A slipping clutch on a motor shaft protects a robot's gear when the brake drops in at speed. A steel star is clamped by a wave spring, and one of these washers lies at each end of the stack.

- Shaft: Ø34, with a Ø35 ledge under the stack and a circlip over it.
- Two opposite flutes run along the shaft, round, Ø3 and 0.8 deep.
- Between ledge and circlip: 3.6 mm, of which star and spring take 2.6.
- A standing ring of bore 40.5 ends level with the ledge.
- Spring force up to 520 N. The clutch slips at 1.84 N m, on two faces.
- The washer must turn with the shaft, and the spring force must be adjustable at assembly.
- Oiled; 6,000 a year.

The shaft's ledge is only 0.5 mm wide, and a star rubbing on it would soon wear it. The washer gives a broad, hard face instead: Ø34.1 to Ø39.5, which clears the standing ring by 0.5 mm all round.

Two round lugs in the bore lie in the shaft's flutes, with 0.1 mm of play, so slip happens on broad faces and not on ledge or circlip. With half of the 1.84 N m on one washer, each lug pushes with 0.92 / (2 × 0.0167) = 28 N.

The stack leaves 0.5 mm for each washer. Hardened and tempered spring-steel strip comes in that thickness, flat and ready hard, so laser cutting and tumbling finish it. The same outline, cut from strip of 0.35 to 0.65 mm, sets the spring force: a thicker upper washer squeezes the spring more.

CAD program (CadQuery, mm):

```python
"""Main thrust washer. Its two lugs lie in the rotor's flutes, so that the clutch slips on broad faces, and not on the shaft's ledge or the circlip."""

import cadquery as cq


class Sizes:
    """A named set of sizes."""

    def __init__(self, journal, bearing_d):
        self.journal = journal
        self.bearing_d = bearing_d


MAIN = Sizes(journal=35, bearing_d=44)
THRUST_T = 0.5
FLUTE_D = 3
FLUTE_DEPTH = 0.8


def flute_places(k, z):
    """Of the two flutes in the rotor's tail that key the clutch's thrust washers."""
    return cq.Workplane("XY", origin=(0, 0, z)).polarArray((k.journal - 1 + FLUTE_D) / 2 - FLUTE_DEPTH, 0, 360, 2)


def rib_bore(k):
    """Of the shoulders beside the rotor bearings' outer rings."""
    return (k.bearing_d + k.journal) / 2 + 1


k = MAIN

lugs = flute_places(k, 0).circle(FLUTE_D / 2 - 0.1).extrude(THRUST_T)

washer = (
    cq.Workplane("XY")
    .circle((rib_bore(k) - 1) / 2)
    .circle((k.journal - 0.9) / 2)
    .extrude(THRUST_T)
    .union(lugs)
)

result = washer
```
